One lever works a faucet's mixing valve: it tilts 25 degrees outward for flow and turns 45 degrees each way for temperature. Distances are from the stem's pivot, outward along the valve's axis.

- Stem: 7 mm square steel, ending at 23.5 mm.
- The housing's end face is at 0, a 38 mm rounded square that the hub should match.
- A dome of 16.6 mm radius about the pivot, cut off at 10.5 mm with a 24.6 mm opening, stands inside the hub. Its flange is 36.8 mm across and 1.1 mm thick.
- The backsplash is 70 mm behind the axis.
- Load: 45 N at the lever's end, in any direction.
- It comes off for valve changes, with no fastener in sight from the front.
- Wet hands, cleaners; bright finish.
- 50,000 a year.

A hollow hub and a slim blade in one visible piece suit die-cast zinc, polished and chromed.

The blade ends 79.5 mm above the axis; turned back 45 degrees it reaches 60 mm, short of the backsplash. It is 12.5 mm wide and 6.4 mm thick. At the hub, 45 N × 60.5 mm over 85 mm³ gives 32 MPa.

As the lever tilts outward, the hub's lower rim swings toward the housing. Cut square, it would run almost 5 mm into it, so the lower half is cut back at 23 degrees.

The 7.4 mm socket narrows with its draft, from 0.2 mm of play a side at the mouth to about 0.05 mm at the end. An M5 set screw from below takes up the rest, and its hole has a 6 mm mouth for a plug.

The model, in CadQuery:

```python
"""Handle. x runs outward along the valve's axis, with the stem's pivot at x = 47; z points up."""

from math import cos, radians, sin, sqrt, tan
import cadquery as cq

DRAFT = 0.6
CROWN = 15                                  # half the arc of each bulging side of a rounded square
HUB_WIDTH, HUB_CORNER = 38, 4.6
STEM_END = 70.5
STEM = 7
HUB_RIM, HUB_RELIEF, HUB_FACE, HUB_FACE_R, HUB_PARTING = 50.5, 23, 74.7, 95, 71.2
BLADE_WIDTH, BLADE_BACK, BLADE_TOP, BLADE_BLEND = 12.5, 68.3, 79.5, 6
SOCKET_START, SOCKET_BOSS, SET_SCREW_X, PLUG_D, PLUG_SEAT = 56, 13, 67, 6, -14


def along_x(x):
    return cq.Workplane("YZ", origin=(x, 0, 0))


def pillow(height, width, corner):
    """A square with bulging sides and round corners, drawn across x at the given height."""
    c, s = cos(radians(CROWN)), sin(radians(CROWN))
    centre = s * (width / 2 - corner) / (1 - c + s)
    x, y, tip = centre + corner * c, centre + corner * s, centre + corner / sqrt(2)
    return (
        along_x(height)
        .moveTo(x, -y)
        .threePointArc((width / 2, 0), (x, y))
        .threePointArc((tip, tip), (y, x))
        .threePointArc((0, width / 2), (-y, x))
        .threePointArc((-tip, tip), (-x, y))
        .threePointArc((-width / 2, 0), (-x, -y))
        .threePointArc((-tip, -tip), (-y, -x))
        .threePointArc((0, -width / 2), (y, -x))
        .threePointArc((tip, -tip), (x, -y))
        .close()
    )


def lofted(rows):
    """A smooth solid through rounded squares: (height, width, corner radius)."""
    return cq.Workplane(obj=cq.Solid.makeLoft([pillow(*row).val() for row in rows]))


# Blade and hub front, with a crowned face
thickness = HUB_FACE - BLADE_BACK + 1
handle = (
    pillow(BLADE_BACK, HUB_WIDTH, HUB_CORNER)
    .extrude(thickness)
    .union(along_x(BLADE_BACK).moveTo(0, BLADE_TOP / 2).rect(BLADE_WIDTH, BLADE_TOP).extrude(thickness))
)
handle = handle.edges("|X and >Z").fillet(2.5)
handle = (
    handle.edges("|X")
    .edges(cq.selectors.BoxSelector(
        (BLADE_BACK, -BLADE_WIDTH / 2 - 0.1, 1),
        (HUB_FACE + 1, BLADE_WIDTH / 2 + 0.1, HUB_WIDTH),
    ))
    .fillet(BLADE_BLEND)
)
crown = (
    cq.Workplane("YX", origin=(HUB_FACE - HUB_FACE_R, 0, 0))
    .circle(HUB_FACE_R)
    .extrude(2 * BLADE_TOP, both=True)
)
handle = handle.intersect(crown).faces(">X").edges().fillet(0.8)

# Hollow hub, relieved below the stem
relief = (
    cq.Workplane("XZ")
    .polyline([(HUB_RIM, 0), (HUB_RIM, -20), (HUB_RIM + 20 * tan(radians(HUB_RELIEF)), -20)])
    .close()
    .extrude(HUB_WIDTH, both=True)
)
handle = (
    handle
    .union(lofted([(HUB_RIM, HUB_WIDTH - 0.4, HUB_CORNER), (BLADE_BACK, HUB_WIDTH, HUB_CORNER)]))
    .cut(lofted([(HUB_RIM, HUB_WIDTH - 3.2, 3.4), (HUB_PARTING - 0.5, HUB_WIDTH - 4.2, 3.4)]))
    .cut(relief)
)

# Socket boss and the rib below it
boss = (
    cq.Workplane("XY")
    .polyline([
        (SOCKET_START, 0),
        (SOCKET_START, (SOCKET_BOSS - 0.8) / 2),
        (HUB_PARTING, SOCKET_BOSS / 2),
        (HUB_PARTING, 0),
    ])
    .close()
    .revolve(360, (0, 0), (1, 0))
)
rib = (
    cq.Workplane("ZY", origin=(HUB_PARTING, 0, 0))
    .moveTo(-11.3, 0)
    .rect(13.6, 9)
    .extrude(8.1, taper=1.5)
)
handle = handle.union(boss).union(rib)
handle = handle.edges(cq.selectors.BoxSelector(
    (HUB_PARTING - 0.6, -HUB_WIDTH, -HUB_WIDTH),
    (HUB_PARTING - 0.4, HUB_WIDTH, HUB_WIDTH),
    boundingbox=True,
)).fillet(0.6)

# Square socket and set screw hole
socket = along_x(SOCKET_START).rect(STEM + 0.4, STEM + 0.4).extrude(STEM_END - SOCKET_START, taper=DRAFT)
set_screw = (
    cq.Workplane("XZ", origin=(SET_SCREW_X, 0, 0))
    .polyline([
        (0, -HUB_WIDTH / 2),
        ((PLUG_D + 0.15) / 2, -HUB_WIDTH / 2),
        ((PLUG_D - 0.05) / 2, PLUG_SEAT),
        (5 / 2, PLUG_SEAT),
        (5 / 2, 0),
        (0, 0),
    ])
    .close()
    .revolve(360, (0, 0), (0, 1))
)

result = handle.cut(socket).cut(set_screw)
```
